Each arm of a boxing robot turns on a ball bearing, 30 by 37 by 4 mm, in front of its shoulder servo, and this part holds the bearing's outer ring down. Places count from the servo's output axis, x toward its long end, and heights from its face. The bearing stands on a fixed seat at height 3.5. The arm's base turns at height 9, and a washer 32 mm across turns inside this part. Screws can reach M2 threads at (27.5, ±7.5) in the servo and at (−20.7, ±6.7) in the plate below; their heads are 4 mm across and 1.6 high. A blow at the arm's tip tilts the bearing with 1.6 N m. Robots are built at 20 a year, with two shoulders each.

To clamp the ring, the screws must press on it and not on the seat. So the pocket is 3.9 mm deep for a ring of 4, and the part ends 0.1 mm above the seat. A lip 1 mm thick and 1 mm wide lies on the ring, and its 35 mm hole clears the turning washer.

I print it in PETG and then bore the pocket to 37 mm, because a print's own bore isn't round enough for a thin bearing. The outline is a disc of 50 mm, with a lug toward the servo's long end. Two screws there hold servo and ring together, which saves two inserts.

With the ring's edge as fulcrum, 1.6 N m pulls the most loaded screw with about 27 N, little for an M2. The heads sit 2.5 mm deep, so 0.9 mm remains over them, and the face at 8.5 leaves 0.5 mm to the arm's base.

CAD program (CadQuery, mm):

```python
"""Shoulder disc, the bearing's clamp ring. Its outer face, at height 8.5, is z = 0, and z runs toward the servo."""

from math import asin, atan2, cos, hypot, radians, sin
import cadquery as cq

PLATE = 2
HEAD_RECESS = 4.6
LEAD_IN = 0.3
CLEAR = 2.5
FAR_HOLES = [(27.5, -7.5), (27.5, 7.5)]  # M2
SHOULDER_DISC = 50
BEARING_D = 37
BEARING_W = 4
BEARING_LAND, BEARING_NIP = 1, 0.1  # a shoulder covers so much of one ring; each ring stands proud of its seat, to be clamped
SEAT_T = 1.5
BEARING_Z = PLATE + SEAT_T
BEARING_TOP = BEARING_Z + BEARING_W
LIP_T = 1  # of the clamp ring's lip over the bearing's outer ring
CLAMP_TOP, CLAMP_HEAD = BEARING_TOP + LIP_T, 6  # the clamp ring's face, and the seat of its screws' heads
CLAMP_R, CLAMP_LUG = (BEARING_D + SHOULDER_DISC) / 4, 4  # the circle of its screws; at a shoulder, a lug takes the servo's two far screws as well
CLAMP_SCREWS = [(CLAMP_R * cos(radians(a)), CLAMP_R * sin(radians(a))) for a in (162, 198)]  # from the servo's long end


def shoulder_outline():
    """The disc, with its lug toward the servo's long end."""
    r = SHOULDER_DISC / 2
    x, y = FAR_HOLES[0]
    way = atan2(y, x) - asin((CLAMP_LUG - r) / hypot(x, y))  # of the line that touches both the disc and the lug's corner
    out_x, out_y = sin(way), -cos(way)
    disc_x, disc_y = r * out_x, r * out_y
    lug_x, lug_y = x + CLAMP_LUG * out_x, y + CLAMP_LUG * out_y
    return (
        cq.Workplane("XY")
        .moveTo(disc_x, disc_y)
        .lineTo(lug_x, lug_y)
        .tangentArcPoint((x + CLAMP_LUG, y), relative=False)
        .lineTo(x + CLAMP_LUG, -y)
        .tangentArcPoint((lug_x, -lug_y), relative=False)
        .lineTo(disc_x, -disc_y)
        .threePointArc((-r, 0), (disc_x, disc_y))
        .close()
    )


screws = [*CLAMP_SCREWS, *FAR_HOLES]

high = CLAMP_TOP - BEARING_Z - BEARING_NIP
bearing = cq.Workplane("XY", origin=(0, 0, LIP_T)).circle(BEARING_D / 2).extrude(BEARING_W)

ring = (
    shoulder_outline()
    .extrude(high)
    .pushPoints([(0, 0)])
    .circle(BEARING_D / 2 - BEARING_LAND)
    .cutThruAll()
    .cut(bearing)
)
# the bearing's mouth: on the top face its radius lies between the lug's and the disc's
ring = ring.faces(">Z").edges(cq.selectors.RadiusNthSelector(1)).chamfer(LEAD_IN)
ring = (
    ring.pushPoints(screws)
    .circle(CLEAR / 2)
    .cutThruAll()
    .pushPoints(screws)
    .circle(HEAD_RECESS / 2)
    .cutBlind(CLAMP_TOP - CLAMP_HEAD)
)

result = ring
```
